Two 50 x 50 mm tubes stick out level from a welding table's base, 577 mm long and with their axes 450 mm apart. Their free ends are cut at 45 degrees, facing each other. This part joins those ends.

A 500 mm wide plate lies on top of the two tubes and this part, and its outer edge is flush with the outside of the frame. The plate carries a cylinder; on one of the base's four such frames it pushes a locking pin up into the table. If the drive works against the locked pin, the frame takes 4 kN sideways, about 100 mm in from its outer edge. The cylinder itself pushes down with 1.1 kN.

Spatter and dust settle here, and open tube ends would collect them. We need 160 a year.

Without a cross-member only the plate's fixings would keep the two tubes from bending sideways as separate cantilevers. Joined at the tip they work as a portal frame, which cuts the bending and keeps the pin's place.

I use S235 box section, 50 x 50 mm with an 8 mm wall, sawn at 45 degrees at both ends. It measures 500 mm along the outside and 400 mm along the inside. The mitres meet those of the tubes and are welded to them, so the corners are closed. The seams on top are ground flush, so that the top is one level surface for the plate.

As a portal, 4 kN at a leg length of 0.55 m gives 4,000 x 0.55 / 4 = 550 N m at a corner. With a section modulus of 14,900 mm3, rounded corners allowed for, that is 37 MPa, before the plate helps. The low stress is wanted here, because the frame must spring little. Two saw cuts make the part; it needs no holes.

CAD program (CadQuery, mm):

```python
"""Outrigger end."""

import math
import cadquery as cq

RAIL = 50
OUTRIGGER_W, OUTRIGGER_WALL = 500, 8


def tube(w, h, wall, length, start=0, end=0):
    """A box section along x with its middle on the origin. An end's mitre moves it by tan(mitre) * y."""
    stock = length + 4 * w
    bore = cq.Workplane("XY").box(stock, w - 2 * wall, h - 2 * wall).edges("|X").fillet(1)
    piece = cq.Workplane("XY").box(stock, w, h).edges("|X").fillet(wall + 1).cut(bore)
    start_shift = w * math.tan(math.radians(start))
    end_shift = w * math.tan(math.radians(end))
    mitred = (
        cq.Workplane("XY")
        .polyline([
            (-length / 2 - start_shift, -w),
            (length / 2 - end_shift, -w),
            (length / 2 + end_shift, w),
            (-length / 2 + start_shift, w),
        ])
        .close()
        .extrude(h, both=True)
    )
    return piece.intersect(mitred)


result = tube(RAIL, RAIL, OUTRIGGER_WALL, OUTRIGGER_W - RAIL, 45, -45)
```
